- Lid of the cable box at a robot arm's foot. It carries the arm's main plug outside and a small battery board inside. 40 a year.
- Datum: the box's centre, x across, y away from the arm's mounting face. The arm hangs, so y points down in the machine.
- The box ends in a rim of 184 × 140, open over x ±62, y ±52, and tapped M6 at (±82, ±55).
- The plug is a size 24B connector. Its body is 104 × 33 and enters the box; its flange is 6 thick and takes M4 × 10 screws on 130 × 32.
- The board is 70 × 44, on four M3 standoffs at a 60 × 34 pitch, 12 long. It must clear the plug's body.
- A 30 mm cable tugs at the plug as the machine moves.
- Weld spatter outside.

Both items have to share an opening only 104 high. I put the plug's centre at y 28 and the board's at y -22, which leaves 11.5 between the plug's body and the board's edge.

The plug's M4 screws sit at x ±65, over the steel rim and not over the opening. They may not come out behind the panel. With a 5 mm panel, the 10 mm screw passes the 6 mm flange, gets 4 mm of thread and ends 1 mm short of the back. That settles the thickness, and 5 mm is also stiff enough for the cable's pull.

The window is 108 × 35, with 2 and 1 mm of play round the body. Four 3.4 mm holes take the standoffs' screws and four 6.6 mm ones the rim's. The outline repeats the rim, 184 × 140 with 6 mm corners.

S235 sheet is laser cut, tapped M4 and painted; steel stands the spatter.

The model, in OpenSCAD:

```openscad
// Connector panel.

$fn = 96;

CLEAR_3 = 3.4;  // ISO 273
CLEAR_6 = 6.6;

BOX_HOLES = [82, 55];
BOARD_HOLES = [30, 17];
BOARD_Y = -22;

// heavy-duty connector size 24B
SOCKET_Y = 28;
SOCKET_WINDOW = [108, 35];
SOCKET_PITCH = [130, 32];
PANEL_T = 5;

PANEL = [184, 140];
eps = 0.01;

// A centred rectangle, its corners rounded.
module rect(size, radius) {
    offset(r = radius)
        offset(delta = -radius)
            square(size, center = true);
}

// Four through holes, half_x and half_y from the middle.
module holes(d, half) {
    for (x = [-half[0], half[0]], y = [-half[1], half[1]])
        translate([x, y, -eps])
            cylinder(d = d, h = PANEL_T + 2 * eps);
}

difference() {
    linear_extrude(PANEL_T)
        rect(PANEL, 6);

    translate([0, SOCKET_Y, -eps])
        linear_extrude(PANEL_T + 2 * eps)
            rect(SOCKET_WINDOW, 2);

    holes(CLEAR_6, BOX_HOLES);

    translate([0, SOCKET_Y, 0])
        holes(4, SOCKET_PITCH / 2);

    translate([0, BOARD_Y, 0])
        holes(CLEAR_3, BOARD_HOLES);
}
```
